At a robot's waist, two leg posts end and the torso begins. One part must join them, carry the computer and hold the body shells at the belt. Datum: the plate's underside, at its centre; x sideways, y backward, z up.
- Leg posts: flanges 80 mm square at x = ±103, with M6 threads on a 60 mm square. Cables come up the middle through a bush that needs a 28 mm hole.
- Torso: four bars 16 mm square at (±70, ±48), screwed from below with M6.
- Computer: on top, four M4 on a 75 mm square, screwed from below.
- Shells: flat inner faces at y = ±113. M4 screws at height 52 (x = ±20 and ±48) and at height 36 (x = ±48), front and back.
- Load: a 90 N push, 310 mm up.
- 60 a year.

All these interfaces can sit on one cross-shaped blank of 4 mm S235, laser-cut and bent twice. The flat part is 290 x 116 mm and covers both flanges. Two tongues, 116 mm wide, run forward and back and turn up against the shells, to a height of 60 mm. Both rows of shell screws go straight into M4 threads in them, so no loose nuts are needed behind closed shells.

The push gives 28 N m. Across bars 96 mm apart that is about 145 N a bar. Each bar stands 18 mm outside the nearest flange screws, so the plate bends with 2.6 N m, roughly 25 MPa over a 40 mm width.

The M6 holes are 6.6 mm, which lets the welded posts find their place before the screws are tightened.

The part in build123d (millimetres):

```python
"""Waist plate. Here z counts from the floor: the plate's underside, the brief's datum, lies at z = 836."""

from build123d import *

FORMED = 3
CLEAR = {2: 2.4, 2.5: 2.9, 3: 3.4, 4: 4.5, 5: 5.5, 6: 6.6}
POST_X = 103
FLANGE_HOLES = 60
FLANGE_BORE = 28
BELT_Z = 880
WAIST_Y = 116
BELT_H = 32
CHEST_SCREW_X, BELT_SCREW_X, SEAM_SCREW = 20, 48, 8  # x of the inner and outer shell screws; each row's distance from BELT_Z
WAIST_Z, WAIST_T, WAIST_PLATE, WAIST_TONGUE = 836, 4, (290, 116), 116
BAR_X = 70
BAR_Y = 48
COMPUTER_HOLES = 75
Y = Vector(0, 1, 0)
Z = Vector(0, 0, 1)
BOTTOM = (Align.CENTER, Align.CENTER, Align.MIN)


def grid(across, along, x=0, y=0):
    return [(x + u * across / 2, y + v * along / 2) for u in (1, -1) for v in (1, -1)]


def level(points, z):
    return [(x, y, z) for x, y in points]


def upright(points, y):
    return [(x, y, z) for x, z in points]


def boss(d, length, points, way=Z, mode=Mode.ADD):
    with Locations(*[Plane(p, z_dir=way).location for p in points]):
        Cylinder(d / 2, length, align=BOTTOM, mode=mode)


def drill(d, depth, points, way=-Z):
    boss(d, depth, points, way, Mode.SUBTRACT)


def strip(line, thickness, radius, plane):
    """The section of a bent sheet about its middle line, with this radius inside each bend."""
    points = [Vector(p) for p in line]
    ways = [(b - a).normalized() for a, b in zip(points, points[1:])]
    lefts = [Z.cross(w) * thickness / 2 for w in ways]
    shifts = [lefts[0], *(a + b for a, b in zip(lefts, lefts[1:])), lefts[-1]]
    face = Face(Wire.make_polygon([p + s for p, s in zip(points, shifts)] + [p - s for p, s in zip(points, shifts)][::-1]))
    for p, s, a, b in zip(points[1:], shifts[1:], ways, ways[1:]):
        inward = s * a.cross(b).Z
        for corner, r in ((p + inward, radius), (p - inward, radius + thickness)):
            face = face.fillet_2d(r, [face.vertices().sort_by_distance(corner)[0]])
    return plane * face


def channel(half, back, tip):
    return [(-half, tip), (-half, back), (half, back), (half, tip)]


CHEST_SCREWS = [(s * x, BELT_Z + SEAM_SCREW) for x in (CHEST_SCREW_X, BELT_SCREW_X) for s in (1, -1)]
PELVIS_SCREWS = [(s * BELT_SCREW_X, BELT_Z - SEAM_SCREW) for s in (1, -1)]


def pair(place):
    return [place, (-place[0], *place[1:])]


POST_SCREWS = [p for x in (POST_X, -POST_X) for p in grid(FLANGE_HOLES, FLANGE_HOLES, x)]
BARS = grid(2 * BAR_X, 2 * BAR_Y)

t, top = WAIST_T, WAIST_Z + WAIST_T
with BuildPart() as plate:
    extrude(strip(channel(WAIST_Y - FORMED - t / 2, WAIST_Z + t / 2, BELT_Z + BELT_H / 2), t, t, Plane.YZ), WAIST_TONGUE / 2, both=True)
    with BuildSketch(Plane.XY.offset(WAIST_Z)):
        RectangleRounded(*WAIST_PLATE, 10)
    extrude(amount=t)
    drill(CLEAR[6], t, level(POST_SCREWS + BARS, top))
    drill(FLANGE_BORE, t, level(pair((POST_X, 0)), top))
    drill(CLEAR[4], t, level(grid(COMPUTER_HOLES, COMPUTER_HOLES), top))
    drill(4, 2 * WAIST_Y, upright(CHEST_SCREWS + PELVIS_SCREWS, WAIST_Y), -Y)

result = plate.part
```
